- Petrol tank in a side pod of a hybrid drone, for at least 9.5 litres.
- It goes in from above through an opening 220 x 480 mm with 10 mm corners, its middle 2 mm inboard of the tank's.
- Datum: the tank's centre in plan, on the deck; x across, y along. It stands on foam, squeezed to 15 mm.
- Two straps, 25 mm wide, run lengthwise over it at x = ±55. They are screwed to the deck at y = ±154.5.
- A cover 337 mm above the deck limits the height, filler cap included.
- The filler is a polyethylene neck for a 50 mm hole, with a 72 mm flange, at the top centre. It stands 43 mm high, and its pick-up reaches 210 mm down.
- A hard landing presses the full tank down with about 1.5 kN.
- Vibration, and heat from an engine bay next door.
- 60 a year.

Sixty tanks a year suit rotational moulding: one simple mould and a closed body without seams. HDPE resists petrol and lets the polyethylene filler be spin welded on.

The body is 200 x 275 x 220 mm. It passes the opening with 8 mm outboard and 12 mm inboard, leaves 17 mm from its ends to the strap screws, and holds about 10.6 litres. On its foam its top is 235 mm up, so the cap ends at 278.

The wall is 3.5 mm. Edges have 20 mm radii, because powder builds up unevenly in sharp corners. The long sides would bulge under fuel and heat, so each has three upright flutes, 4 mm deep, which stiffen them.

Two channels in the top, 3 mm deep, keep the straps from wandering. Their flanks slope, so the tank leaves the mould. At the top they end where the filler's flange begins. Its 50 mm hole is cut after moulding.

CAD program (CadQuery, mm):

```python
"""Fuel tank. The origin is in the middle of the body, 125 mm above the deck."""

import cadquery as cq

STRAP_W = 25
CHANNEL = 3
TANK = (200, 275, 220)
TANK_R = 20
TANK_WALL = 3.5
TANK_HOLE = 50
TANK_STRAP_X = 55
FLUTE_Y, FLUTE_R, FLUTE_DEPTH = (-70, 0, 70), 40, 4
SIDES = (1, -1)


def tank_body(inset=0):
    body = cq.Workplane("XY").box(*[size - 2 * inset for size in TANK]).edges().fillet(TANK_R - inset)
    for y in FLUTE_Y:  # flutes stiffen the long sides
        flutes = (
            cq.Workplane("XY")
            .pushPoints([(s * (TANK[0] / 2 + FLUTE_R - FLUTE_DEPTH), y) for s in SIDES])
            .circle(FLUTE_R + inset)
            .extrude(TANK[2], both=True)
        )
        body = body.cut(flutes)
    floor = (STRAP_W + 1) / 2 + inset / 4
    for s in SIDES:  # channels for the straps
        channel = (
            cq.Workplane("XZ", origin=(s * TANK_STRAP_X, 0, TANK[2] / 2 - CHANNEL - inset))
            .polyline([(-floor, 0), (floor, 0), (floor + 3 * CHANNEL, 1.5 * CHANNEL), (-floor - 3 * CHANNEL, 1.5 * CHANNEL)])
            .close()
            .extrude(TANK[1], both=True)
        )
        body = body.cut(channel)
    return body


outside, inside = tank_body(), tank_body(TANK_WALL)
result = (
    outside.cut(inside)
    .copyWorkplane(cq.Workplane("XY", origin=(0, 0, TANK[2] / 2)))
    .hole(TANK_HOLE, 2 * TANK_WALL)
)
```
